An aerial has to stand 144 mm out from the side of a robot's camera head, to keep it away from the one on the other side. This is the arm that carries it. It joins the head's flat steel side, which is 96 mm deep and turns into the head's top with a 6 mm radius.

The aerial weighs up to 330 g and has an M16 threaded base with a nut beneath. The base is up to 36 mm across, and stands on a 3 mm steel pad, 50 x 40 mm, that is welded on the arm. A branch can pull at its base with 200 N. Its 3.5 mm cable leaves the head through a gland 17 mm across and 22 mm long, centred 24 mm below the head's top, and should run out of reach of twigs. An access cover begins 39 mm below the head's top. It all stands in the weather, and 200 are needed a year.

A channel, open downward, carries the aerial's pad on its flat top and hides the cable between its flanges, where water drains away. I laser cut and fold it from 2 mm mild steel, 40 mm wide, and weld its end to the head, with which it is painted. The top sheet meets the head's rounded edge, which leaves a groove 0.3 to 1.5 mm wide for the weld to fill from above. The weld stops at the flanges' lower ends, because a bead beneath them would foul the access cover.

At the head the flanges are 36 mm deep. With the top set 2 mm below the head's, they cover the whole gland and stop 1 mm above the access cover. That depth runs for 32 mm, past the gland's end, then tapers over 27 mm to 24 mm, which still covers the nut, and the cable by 0.25 mm. So the cable's slack has to be drawn into the head before the gland is tightened.

With 200 N up or down at the aerial's base, the root sees 29 N m, or about 23 MPa. Where the taper ends it is 17 N m on the shallower section, about 30 MPa. So the sheet is set by handling and welding and not by strength. The hole for the base is 16.5 mm, and the arm runs on 39 mm beyond it, to 183 mm in all.

The model, in CadQuery:

```python
"""Crossbar arm. It runs out along x from the head's side; z = 0 is its own top, 2 mm below the head's."""

import cadquery as cq

SHEET = 2
CLEAR = {3: 3.4, 4: 4.5, 5: 5.5, 6: 6.6, 8: 9, 10: 11, 12: 13.5, 16: 16.5, 20: 21}  # clearance holes
HEAD_W = 136
CROSSBAR = 502
ARM_W = 40
ARM_H = 24
ARM_ROOT_H = 36
ARM_TAPER = (32, 59)
ANTENNA_X = 212
ARM_L = (CROSSBAR - HEAD_W) / 2

inside = (
    cq.Workplane("XY", origin=(0, 0, -ARM_ROOT_H))
    .box(ARM_L, ARM_W - 2 * SHEET, ARM_ROOT_H - SHEET, centered=(False, True, False))
    .edges("|X and >Z")
    .fillet(SHEET)
)

arm = (
    cq.Workplane("XZ")
    .polyline([
        (0, 0),
        (ARM_L, 0),
        (ARM_L, -ARM_H),
        (ARM_TAPER[1], -ARM_H),
        (ARM_TAPER[0], -ARM_ROOT_H),
        (0, -ARM_ROOT_H),
    ])
    .close()
    .extrude(ARM_W / 2, both=True)
    .edges("|X and >Z")
    .fillet(2 * SHEET)
    .cut(inside)
    .faces(">Z")
    .workplane(origin=(ANTENNA_X - HEAD_W / 2, 0, 0))
    .hole(CLEAR[16])
)

result = arm
```
